- Closes the service hatch in the rear wall of a machine cabinet and lets the cooling air out.
- Datum: the cabinet's left side (x) and the floor (z), in mm.
- Hatch: x 30 to 780, z 80 to 610. The panel lies on the wall's outer face.
- M4 nuts in the wall: x 20 and 790 at z 110, 345 and 580; x 405 at z 70 and 620.
- A cable gland above the hatch has a collar that reaches down to z 629. An 8 mm slot for its cables runs from the gland into the hatch and should be covered as far as possible.
- Two 120 mm fans blow in from the left. At least 150 cm² must be open on the right half, and no finger may pass.
- Mains wiring inside: the panel needs an earth stud, M4, at x 460, z 130.
- One a machine, 200 a year.

The panel carries no load, so a flat sheet of 1.5 mm DC01 is enough. Eight screws hold it flat against the wall, and no edge needs bending.

It laps the hatch by 18 mm all round, which makes it 786 x 566 mm. Its upper edge lies at z 628, 1 mm under the gland's collar, and covers most of the cable slot.

Air leaves through 57 slots, 70 x 5 mm, in three columns on the right. Together they open 196 cm². A 5 mm slot stops a finger, and 15 mm of metal stays between the rows.

The laser cuts slots, 4.5 mm screw holes and the 4 mm hole for the pressed-in earth stud in one run. The sheet is too large to tumble, so its edges are brushed before powder coating.

CAD program (build123d, mm):

```python
"""Rear panel."""

from build123d import *

CLEAR = {3: 3.4, 4: 4.5, 5: 5.5, 6: 6.6, 8: 9, 12: 13.5}
DESK_D = 600
SHEET, DECK = 1.5, 2
UNDERSIDE, FLOOR_T = 51, 3
HATCH = (30, 780, 80, 610)
HATCH_SCREWS = [(x, z) for x in (20, 790) for z in (110, 345, 580)] + [(405, 70), (405, 620)]
HATCH_LAP = 18
DOOR = (537, 772, 88, 610)
CONSOLE_Y = (430, 570)
NORMALS = {"+x": (1, 0, 0), "-x": (-1, 0, 0), "+y": (0, 1, 0), "-y": (0, -1, 0), "+z": (0, 0, 1), "-z": (0, 0, -1)}
PLANES = {"x": Plane.YZ, "y": Plane.XZ, "z": Plane.XY}
DOWN = (Align.CENTER, Align.CENTER, Align.MAX)
CUT = Mode.SUBTRACT


def on(side, at, points=((0, 0),)):
    """Places on the face that looks toward side; a point gives the other two coordinates, in the order x, y, z."""
    k = "xyz".index(side[1])
    return [Plane((*p[:k], at, *p[k:]), x_dir=(0, 1, 0) if k == 0 else (1, 0, 0), z_dir=NORMALS[side]).location for p in points]


def outline(points):
    """A polygon; a third number rounds that corner."""
    with BuildSketch() as sketch:
        Polygon(*[p[:2] for p in points], align=None)
        for x, y, radius in (p for p in points if len(p) == 3):
            fillet(sketch.vertices().sort_by_distance((x, y, 0))[0], radius)
    return sketch.sketch


def rect(u0, u1, v0, v1, radius=None):
    return outline([(*p, radius) if radius else p for p in ((u0, v0), (u1, v0), (u1, v1), (u0, v1))])


def slots(points, length, width, angle=0):
    with BuildSketch() as sketch:
        with Locations(*points):
            SlotCenterToCenter(length, width, rotation=angle)
    return sketch.sketch


def prism(sketch, axis, start, end, mode=Mode.ADD):
    """Extrudes a sketch along an axis, from start to end."""
    way = Vector(NORMALS["+" + axis])
    extrude(Pos(way * start) * (PLANES[axis] * sketch), end - start, dir=way, mode=mode)


def bore(places, d, depth, lead=0):
    with Locations(*places):
        Cylinder(d / 2, depth, align=DOWN, mode=CUT)
        if lead:
            Cone(d / 2, d / 2 + lead, lead, align=DOWN, mode=CUT)


EARTHS = {  # each sheet's earth stud: its head, looking inward, and the sheet's thickness
    "Floor": (on("+z", UNDERSIDE, [(470, 400)])[0], FLOOR_T),
    "Door": (on("-x", DOOR[1], [(11.5, 560)])[0], SHEET),
    "Rear panel": (on("-y", DESK_D + SHEET, [(460, 130)])[0], SHEET),
    "Console hood": (on("-y", CONSOLE_Y[1], [(720, 768)])[0], SHEET),
    "Electrical panel": (on("+z", -DECK, [(203, 195)])[0], DECK),
}


def earth_hole(sheet):
    head, t = EARTHS[sheet]
    bore([head * Pos(0, 0, t)], 4, t)


with BuildPart() as panel:
    prism(rect(HATCH[0] - HATCH_LAP, HATCH[1] + HATCH_LAP, HATCH[2] - HATCH_LAP, HATCH[3] + HATCH_LAP, 5), "y", DESK_D, DESK_D + SHEET)
    prism(slots([(x, z) for x in (520, 610, 700) for z in range(160, 521, 20)], 65, 5), "y", DESK_D, DESK_D + SHEET, CUT)
    bore(on("-y", DESK_D, HATCH_SCREWS), CLEAR[4], SHEET)
    earth_hole("Rear panel")

result = panel.part
```
